A carriage is driven along a rack by a geared motor that hangs from a plate beyond the carriage's end beam. Two of these members carry that plate. Distances run outwards from the end beam's face; heights are from the frame's top.

- End beam: 100 mm high, its top at 0.
- Motor plate: 15 mm thick, from 80 to 530 mm out and 300 mm wide, its top at +6 mm.
- A 6 mm deck sheet lies on the frame's top, with an opening 458 × 308 mm round the motor plate. Its edges need support.
- The pinion is 200 mm out, its teeth 234 mm below the frame's top. Peak tooth force is 6 kN along the travel and 2.2 kN sideways.
- The motor weighs 15 kg.
- 80 a year.

The tooth force acts far below the frame, so it tries to tip the motor plate up and down; the motor's weight hardly counts. A sawn length of 60 × 60 × 4 mm S235 box resists this and the sideways force equally well.

With the pinion 204 mm below the box's middle, two bearers share 6 kN × 0.204 m = 1.22 kN m. Each takes 0.61 kN m / 14,500 mm³ = 42 MPa, the box's round corners allowed for.

The sideways force acts as far down, and rolls the plate too: 2.2 kN × 0.204 m over the 0.36 m between the bearers' middles loads one down and the other up with 1.25 kN. At 0.2 m out that is 0.25 kN m in each, and the push itself, 1.1 kN each, gives 0.22 kN m sideways. Together they add up to 0.47 kN m / 14,500 mm³ = 32 MPa. The bending stress is then about 74 MPa, against a yield of 235 MPa.

Their inner faces stand 300 mm apart against the plate's edges, and their tops are level with the frame. The plate then overlaps them by 9 mm of its thickness, which gives room for the welds. The tops also carry the deck along its opening. For that reason the bearers are 590 mm long and run 60 mm past the plate. There are no holes.

The model, in FreeCAD:

```python
"""Drive bearer. Z runs outwards from the end beam's face and Y points up; the origin is in the box's middle, 30 mm below the frame's top."""

import FreeCAD as App
import Part
from FreeCAD import Vector

DRIVE_BEARER = (60, 60, 4)
DRIVE_BEARER_LONG = 590


def rounded_bar(wide, high, radius, length):
    """A bar standing on XY, centred on Z, with its four long edges rounded."""
    bar = Part.makeBox(wide, high, length, Vector(-wide / 2, -high / 2, 0))
    long_edges = [e for e in bar.Edges if abs(e.CenterOfMass.z - length / 2) < 1e-6]
    return bar.makeFillet(radius, long_edges)


wide, high, wall = DRIVE_BEARER
length = DRIVE_BEARER_LONG

outside = rounded_bar(wide, high, 2 * wall, length)
inside = rounded_bar(wide - 2 * wall, high - 2 * wall, wall, length)
piece = outside.cut(inside)

result = piece
Part.show(result)
```
